Design the wheel that slows a small motor 5.3 to 1 for a quadcopter rotor, running dry and open to dust at up to 5,650 rpm with 7 mN m. Its pinion has 10 teeth of module 0.3, a profile shift of +0.3 and centres of 9.45 mm, give or take 0.06 as moulded, which the pressed-in motor and bush spread a little, and with z = 0 at the arm's seam it spans -16.9 to -13.4. The wheel sits on a 2.1 mm knurled shaft between a 3 mm head at -17.6 and a 5 mm bush flange at -13.5, against which it pushes with 0.5 N of lift; below the motor it must stay under z = -13, and it leaves the craft through a 17.2 mm round window. Yearly need: 400,000.

Ten teeth times 5.3 gives 53. A shift of -0.3 matches the pinion's and keeps the nominal centres at 9.45 mm. The tips come to 16.3 mm, so the wheel passes the window with 0.4 mm all round.

The tooth force is only 7 / 7.95 = 0.9 N, so wear and roundness matter more than strength. Acetal runs dry and takes up little water, and it moulds these teeth directly. The whole tooth ring lies in one mould half, so no step can form across a tooth.

The face is 2 mm wide, inside the pinion's length with room for end play. A 0.9 mm web with six holes saves mass and keeps the section thin. The 4.4 mm hub is 3.9 mm long: it gives the 2.02 mm bore enough grip on the knurl, and its top, 0.2 mm under the bush flange, serves as the thrust face. Chamfered tooth ends lead into mesh when the wheel is pushed up.

The part in build123d (millimetres):

```python
"""Main gear."""

import math
from build123d import *

DRAFT = 1.0
LEAD_IN = 0.3
MODULE = 0.3
GEAR_TEETH = 53
SHIFT = 0.3
BACKLASH = 0.06
GEAR_FACE, GEAR_Z, GEAR_WEB, GEAR_HUB_D, GEAR_HUB = 2, -16.3, 0.9, 4.4, (-17.6, -13.7)
KNURL_D = 2.1


def peg(d, tip, root, draft=DRAFT):
    """A boss, pin or cored hole along z: d across at its tip, growing toward its root."""
    return Solid.make_cone(d / 2, d / 2 + abs(root - tip) * math.tan(math.radians(draft)), abs(root - tip), Plane((0, 0, tip), z_dir=(0, 0, root - tip)))


def spigot(d, tip, root, draft=DRAFT):
    """A peg with a lead-in at its tip."""
    with BuildPart() as boss:
        add(peg(d, tip, root, draft))
        chamfer(boss.edges().sort_by(Axis.Z)[-1 if tip > root else 0], LEAD_IN)
    return boss.part


def toothed(teeth, shift, tip_r):
    """Involute teeth of 20 degrees; one points along +x."""
    pressure = math.radians(20)
    base_r, root_r = MODULE * teeth / 2 * math.cos(pressure), MODULE * (teeth / 2 - 1.35 + shift)

    def flank(r, way):
        roll = math.acos(min(base_r / r, 1))
        half = (math.pi / 2 + 2 * shift * math.tan(pressure) - BACKLASH / 2 / MODULE) / teeth + math.tan(pressure) - pressure - math.tan(roll) + roll
        return Vector(r * math.cos(half), way * r * math.sin(half))

    low = max(base_r, root_r)
    with BuildSketch() as wheel:
        with BuildLine() as tooth:
            for way in (1, -1):
                Spline([flank(low + (tip_r - low) * (k / 4) ** 1.5, way) for k in range(5)])
                if low > root_r:
                    Line(flank(root_r, way), flank(low, way))
            RadiusArc(flank(tip_r, 1), flank(tip_r, -1), tip_r)
            RadiusArc(flank(root_r, -1).rotate(Axis.Z, 360 / teeth), flank(root_r, 1), root_r)
        make_face([edge.rotate(Axis.Z, k * 360 / teeth) for k in range(teeth) for edge in tooth.edges()])
    return wheel.sketch


rim_r = MODULE * GEAR_TEETH / 2 - 1.4
with BuildPart() as gear:
    extrude(Pos(0, 0, GEAR_Z) * toothed(GEAR_TEETH, -SHIFT, MODULE * (GEAR_TEETH / 2 + 1 - SHIFT)), amount=GEAR_FACE, dir=(0, 0, 1))
    add(spigot(MODULE * (GEAR_TEETH + 2 - 2 * SHIFT) + 0.1, GEAR_Z + GEAR_FACE, GEAR_Z), mode=Mode.INTERSECT)  # the teeth's ends lead into mesh
    for face, way in ((GEAR_Z, 1), (GEAR_Z + GEAR_FACE, -1)):
        add(peg(2 * rim_r - 0.2, face + way * (GEAR_FACE - GEAR_WEB) / 2, face, 10), mode=Mode.SUBTRACT)
    for end in GEAR_HUB:
        add(peg(GEAR_HUB_D, end, GEAR_Z + GEAR_FACE / 2))
    with PolarLocations((rim_r + GEAR_HUB_D / 2) / 2, 6):
        Hole(1.4)
    Hole((KNURL_D - 0.08) / 2)
    chamfer(gear.edges().filter_by(GeomType.CIRCLE).filter_by(lambda e: e.radius < KNURL_D / 2), 0.2)

result = gear.part
```
